The hand tiller of a driverless pallet truck turns on an upright spindle. You are designing the plate between spindle and tiller bracket, which also has to end the turning at 90° to either side.

From the spindle's axis, tiller straight ahead:
- the spindle ends in a spigot of 30 mm;
- two bracket cheeks stand on the plate, 80 over their outsides, from 50 in front to 38 behind;
- two rests stand inside them, out to 32 from the middle and 57 in front;
- two fixed pegs of 16 mm stand at 75.4 left and right, 20 in front.

Rental users will heave on the handle: count on 170 N m against a peg. 200 a year.

A disc with a tail covers both jobs, laser cut in one piece from 10 mm S235, which welds readily to spindle and bracket.

The farthest corner to support is that of a rest, 32 out and 57 in front, or 65.4 from the axis. So the disc's radius is 66. The pegs' near sides are at 70, and the disc turns past them with 4 mm of room.

The tail points backward, is 24 wide and reaches 86, as far as the pegs' outer sides. At 90° its flank, 12 from its centre line, meets the peg squarely. 170 N m at a lever of 75.4 is 2.3 kN. The tail stands out only about 10 mm from the disc to that point, so it sees under 30 MPa.

The centre hole is 30.2, which lets the spigot in and holds it central for welding.

The part in build123d (millimetres):

```python
"""Yoke base."""

from build123d import *

FIT_UP = 0.2  # play of a welded tube or tab in its cut hole
YOKE_BASE_T = 10
YOKE_R = 66
TAIL_HALF = 12
TILLER_PEG_R = 78


def outline(*corners):
    """A face through (x, y) corners; a third number rounds that corner."""
    with BuildSketch() as sketch:
        Polygon(*[c[:2] for c in corners], align=None)
        for c in corners:
            if len(c) > 2 and c[2]:
                fillet(sketch.vertices().sort_by_distance((c[0], c[1], 0))[0], c[2])
    return sketch.sketch


def holes(d, *points, mode=Mode.SUBTRACT):
    with Locations(*points):
        Circle(d / 2, mode=mode)


with BuildPart() as base:
    with BuildSketch():
        Circle(YOKE_R)
        add(outline((-TAIL_HALF, 0), (TAIL_HALF, 0), (TAIL_HALF, TILLER_PEG_R + 8, 4), (-TAIL_HALF, TILLER_PEG_R + 8, 4)))
        holes(30 + FIT_UP, (0, 0))
    extrude(amount=YOKE_BASE_T)

result = base.part
```
